A 22 mm steel tube lies across a robot's lid and carries a tilting tool post. This support holds the tube's left end and must stop it from turning. Datum: the tube's axis, 16.5 mm above the lid.

- The tube has two M4 threads in its underside, 14 mm apart along it.
- The lid has two M4 threads, 20 and 29 mm behind the axis, and a 3 mm dowel standing 4 mm up, 13.5 mm behind it. All three are in line, midway between the tube's threads.
- The lid ends 15 mm in front of the axis. A lid screw's counterbore starts 35 mm behind it.
- The post may put 15 N m of twist into the tube before its clamp slips.
- The tube is screwed to the support before both go on the lid.
- Yearly: 60.

There is no room for lid screws in front of the tube, so the foot reaches back: from 12.5 mm ahead of the axis to 34 mm behind it, just short of the counterbore. It is 10 mm thick and 26 mm wide.

A 22 mm cradle in its top carries the tube, with 5.5 mm of metal beneath. Two countersunk M4 screws come up through that web into the tube. Friction apart, 15 N m at 11 mm radius is 1.36 kN, or 680 N of shear on each screw, about 78 MPa. Their heads sit 0.2 mm below the foot's face, so it lies flat on the lid.

A 3.1 mm blind hole fits over the dowel and places the support before the lid screws go in.

Profile and cradle are milled end-on from 6061 in one set-up, and the holes are drilled from below.

CAD program (CadQuery, mm):

```python
"""Saddle."""

import cadquery as cq

CLEAR = {2: 2.2, 3: 3.4, 4: 4.5, 5: 5.5}
SUNK_HEAD = 2.24  # ISO 10642 head, in thread diameters
DRILL_POINT = 0.3  # length of a 118 degree point, in diameters
LOCATOR_SLIP = 3.1
FOOT_T = 10
FOOT_Y = (-12.5, 34)
FOOT_SCREW_Y = (20, 29)
FOOT_DOWEL_Y = 13.5
FOOT_DOWEL_PROUD = 4  # the dowels are pressed into the lid
FOOT_DOWEL_DEPTH = FOOT_DOWEL_PROUD + 0.5
TUBE_H = 16.5
TUBE_D = 22
SADDLE_W = 26
TUBE_SCREWS = (-7, 7)
TUBE_SCREW_SINK = 0.2


def drilled(d, depth):
    """A blind hole down from z = 0, with the drill's point."""
    return (
        cq.Workplane("XZ")
        .polyline([(0, -depth - DRILL_POINT * d), (d / 2, -depth), (d / 2, 0), (0, 0)])
        .close()
        .revolve(360, (0, 0), (0, 1))
    )


tube = cq.Workplane("YZ").circle(TUBE_D / 2).extrude(SADDLE_W / 2, both=True)
dowel_hole = (
    drilled(LOCATOR_SLIP, FOOT_DOWEL_DEPTH)
    .rotate((0, 0, 0), (1, 0, 0), 180)
    .translate((0, FOOT_DOWEL_Y, -TUBE_H))
)

saddle = (
    cq.Workplane("XY", origin=(0, FOOT_Y[0], -TUBE_H))
    .box(SADDLE_W, FOOT_Y[1] - FOOT_Y[0], FOOT_T, centered=(True, False, False))
    .edges("|X and >Z")
    .fillet(1)
    .cut(tube)
    .copyWorkplane(cq.Workplane("XY"))
    .pushPoints([(0, y) for y in FOOT_SCREW_Y])
    .hole(CLEAR[4])
    .faces("<Z")
    .workplane(origin=(0, 0, -TUBE_H))
    .pushPoints([(x, 0) for x in TUBE_SCREWS])
    .cskHole(CLEAR[4], SUNK_HEAD * 4 + 2 * TUBE_SCREW_SINK, 90, depth=TUBE_H)
    .cut(dowel_hole)
)

result = saddle
```
